- Carries the pull or push of two links, one at each end, into a mop wringer's jaw.
- Datum: middle of its length; distances apply to both ends.
- Jaw: reaches to 99 mm, with 14.3 mm bores in end walls 4 mm thick.
- Side plates: curved slots, 16 mm wide, from 100 to 107 mm. The rod runs clear of their sides and strikes their ends to stop the stroke.
- Links: 4 mm plate with 8.3 mm holes, inner faces at 115.3 mm. They turn on the rod and must stay on it, yet come off for service.
- Covers: at 124 mm.
- Load: 650 N from each link, 50,000 times.
- Greased at the links, otherwise wet.
- Two per wringer, 10,000 a year.

The links pull about 20 mm outside the jaw's end walls: 650 N x 20.3 mm = 13.2 Nm. A plain 8 mm rod would see 262 MPa at every wring. At 14 mm it is 49 MPa, and the rod fits the jaw's bores with 0.3 mm of play and the slots with 1 mm on each side.

Only the ends are turned down to 8 mm for the links. The shoulders stand 115 mm from the middle and keep the links clear of the side plates. The load is just 2.3 mm from the shoulder, so the thin ends bend at 30 MPa.

A groove of 6 mm diameter in each end takes a standard E-clip, which comes off with a screwdriver. The rod ends at 121.8 mm, short of the covers.

It is C45 bar, turned alike at both ends and zinc plated. Small chamfers lead the shoulders through the slots and the ends into the links.

The model, in FreeCAD:

```python
"""Drive rod."""

import FreeCAD as App
import Part
from FreeCAD import Vector

CHEEK_Y = 100
BUSH_T = 1
BUSH_SEAT = 5
END_PLAY = 1  # side play: the distance between the side plates varies, and grows in warm water
CRANK_T = 8
ROD_LEAD = 0.5  # leads a drive rod's shoulder into its slot
LINK_T = 4
PIN = 8
PIN_END = 1.5
PLAY = 0.3
E_GROOVE = 6
E_CLIP_T = 0.7
ROD = 14
CRANK_Y = CHEEK_Y + BUSH_SEAT + BUSH_T + END_PLAY
LINK_Y = CRANK_Y + CRANK_T + PLAY
E_CLIP_Y = LINK_Y + LINK_T + PLAY
ROD_END = E_CLIP_Y + E_CLIP_T + PIN_END


def chamfered_cylinder(radius, half_length, chamfer):
    cylinder = Part.makeCylinder(radius, 2 * half_length, Vector(0, 0, -half_length))
    rims = [e for e in cylinder.Edges if isinstance(e.Curve, Part.Circle)]
    return cylinder.makeChamfer(chamfer, rims)


def groove(z):
    width = E_CLIP_T + 0.1
    base = Vector(0, 0, z - width / 2)
    outer = Part.makeCylinder(E_GROOVE / 2 + 2, width, base)
    return outer.cut(Part.makeCylinder(E_GROOVE / 2, width, base))


pin = chamfered_cylinder(PIN / 2, ROD_END, 0.5)

groove_y = E_CLIP_Y + (E_CLIP_T + 0.1) / 2
grooves = [groove(-groove_y), groove(groove_y)]

rod = chamfered_cylinder(ROD / 2, LINK_Y - PLAY, ROD_LEAD)
rod = rod.fuse(pin).cut(grooves).removeSplitter()

result = rod
Part.show(result)
```
